- Half of a front caster wheel for a robot mower; two equal halves meet face to face and make one wheel.
- Origin: on the axle, in the joint plane; z outward.
- Whole wheel: 90 mm across, broad enough not to cut into soft turf, up to 46 mm over the hub.
- Axle: a fixed steel pin 8 mm thick; the wheel turns on it without a separate bearing or grease.
- Fork: inner faces at z ±24. The stem on which it swivels ends over the joint, 46.4 mm from the axle's middle.
- Loads on the whole wheel: up to 130 N rolling at 0.5 m/s, and an estimated 480 N when it hits a kerb.
- Water, grit and grass all season; the inside should stay empty.
- Four halves per mower, so 200,000 a year.

Nylon 6 runs dry on steel and takes knocks, so the bore can be the bearing. A solid wheel 44 mm wide would sink and cool slowly; as two hollow halves with 3 mm walls it moulds well, and both come from one tool.

The halves are welded at the rim and at the hub ends. A weld at the rim alone keeps most water out, but hub ends that only touch let water from the bore creep between them into the hollow. Each hub end therefore has a weld ridge too, as high as the rim's and at the hub's outer edge, so that the melt stays out of the bore. The model shows the half as welded, without the ridges. Each half has a pin and a hole, 24 mm out on opposite sides, so it finds its place on a copy of itself. Six ribs tie the hub to the rim.

Nylon swells when wet. The bore therefore has 0.3 mm of play, and the hub ends at z 23, 1 mm short of the fork. Toward the joint the bore widens for draft, so the wheel runs on the outer 7 mm of each half. The kerb then presses with 240/(8 × 7) = 4.3 MPa.

The tread swells as well: soaked, its radius grows by 2.6%, from 45 to 46.2 mm. That leaves barely 0.3 mm to the stem's end, and under load the play in bore and fork takes up as much, so a soaked wheel can rub there. The fork's designer is therefore asked to set the axle holes 1 mm lower. That takes the axle 0.9 mm further from the stem's end, so 0.3 + 0.9 - 0.3 = 0.9 mm stays free under load; the mower's nose then stands 1 mm higher.

The tread is rounded toward its edges, so it turns on the spot without digging in.

The part in build123d (millimetres):

```python
"""Caster wheel half. Two of these are welded at rim and hub; the pin of each finds the hole of the other. Drawn as welded, without the ridges that melt"""

import math
from build123d import *

SIDES = (1, -1)
DRAFT = 1.0
WALL = 3.0
CASTER_R = 45
CASTER_HALF = 22
FORK_INSIDE = 48
AXLE_D = 8
CASTER_END_PLAY, CASTER_BORE = 1, AXLE_D + 0.3  # at each end of the hub: soaked, the nylon grows by 1.2 in all
CASTER_PIN_R = 24


def tan(degrees):
    return math.tan(math.radians(degrees))


def polar(r, degrees):
    return r * math.cos(math.radians(degrees)), r * math.sin(math.radians(degrees))


def rect(w, l, x=0, y=0):
    return [(x + w / 2, y - l / 2), (x + w / 2, y + l / 2), (x - w / 2, y + l / 2), (x - w / 2, y - l / 2)]


def outline(corners, r, z=0, grow=0):
    """A polygon (counter-clockwise) at height z with corners of radius r, or of their own third number; grow moves its sides out, all alike or each by its own amount."""
    n, points = len(corners), [Vector(*p[:2], z) for p in corners]
    ways = [(points[(k + 1) % n] - points[k]).normalized() for k in range(n)]
    grows = grow if isinstance(grow, list) else [grow] * n
    arcs = []
    for k, p in enumerate(points):
        a, b, radius = ways[k - 1], ways[k], corners[k][2] if len(corners[k]) > 2 else r
        turn = a.cross(b).Z
        p += (a * grows[k] - b * grows[k - 1]) / turn
        half = math.acos(a.dot(b)) / 2
        if radius:
            radius = max(radius + math.copysign(1, turn) * min(grows[k], grows[k - 1]), 0.3)
        arcs.append([p - a * radius * math.tan(half), p + (b - a).normalized() * radius * (1 / math.cos(half) - 1), p + b * radius * math.tan(half)] if radius else [p])
    edges = []
    for k, arc in enumerate(arcs):
        if len(arc) > 1:
            edges.append(Edge.make_three_point_arc(*arc))
        edges.append(Edge.make_line(arc[-1], arcs[(k + 1) % n][0]))
    return Wire(edges)


def stack(corners, r, *levels):
    """A solid through one outline at several levels (z, grow)."""
    return Solid.make_loft([outline(corners, r, z, grow) for z, grow in levels], ruled=True)


def prism(corners, r, z0, z1, draft=DRAFT, grow=0):
    """An outline raised from z0 to z1, narrowing by the draft."""
    return stack(corners, r, (z0, grow), (z1, grow - abs(z1 - z0) * tan(draft)))


def turned(*profile):
    """A half section (r, z, and a corner radius if any) revolved about z."""
    return Solid.revolve(Plane.XZ * Face(outline(profile, 0)), 360, Axis.Z)


def peg(d, z0, z1, draft=0.5, at=(0, 0)):
    """A round boss or core pin, d across at z0, narrowing toward z1."""
    return Pos(*at) * turned((0, z0), (d / 2, z0), (d / 2 - abs(z1 - z0) * tan(draft), z1), (0, z1))


def rod(d, z0, z1, at=(0, 0)):
    return peg(d, z0, z1, 0, at)


def rib(a, b, z0, z1, t=1.6):
    """A rib from a to b, t thick at z0, with half a degree of draft toward z1."""
    (ax, ay), (bx, by) = a, b
    return Pos((ax + bx) / 2, (ay + by) / 2) * Rot(0, 0, math.degrees(math.atan2(by - ay, bx - ax))) * prism(rect(math.dist(a, b), t), 0, z0, z1, 0.5)


def boss(at, d, top, root, draft=0.5):
    """A boss, d across at its top, that widens toward its root."""
    return peg(d, top, root, -draft, at)


def caster_room():
    r, w = CASTER_R - WALL, CASTER_HALF - WALL
    return turned((0, -1), (r, -1), (r - 0.3, 8, 20), (r - 2.5, w - 2, 6), (12, w), (0, w))


with BuildPart() as half:
    add(turned((0, 0), (CASTER_R, 0), (CASTER_R - 0.3, 8, 22), (CASTER_R - 2.7, CASTER_HALF - 2, 8.5), (12, CASTER_HALF), (7.5, CASTER_HALF), (7, FORK_INSIDE / 2 - CASTER_END_PLAY), (0, FORK_INSIDE / 2 - CASTER_END_PLAY)) - caster_room())
    add([boss((0, 0), 12.6, 0, CASTER_HALF - 1), *(rib(polar(5.5, 60 * k), polar(CASTER_R - 1, 60 * k), CASTER_HALF, 3) & caster_room() for k in range(6))])
    add([*(boss((s * CASTER_PIN_R, 0), d, 0, CASTER_HALF - 2) for s, d in zip(SIDES, (3.2, 5.8))), peg(2.6, 0, -2.5, 2, (CASTER_PIN_R, 0))])
    add(peg(2.8, 0, CASTER_HALF - 4, 0.6, (-CASTER_PIN_R, 0)), mode=Mode.SUBTRACT)
    add([rod(CASTER_BORE, 0, FORK_INSIDE), peg(CASTER_BORE + 0.6, 0, CASTER_HALF - 6, 0.75)], mode=Mode.SUBTRACT)  # it runs on the outer end of its bore

result = half.part
```
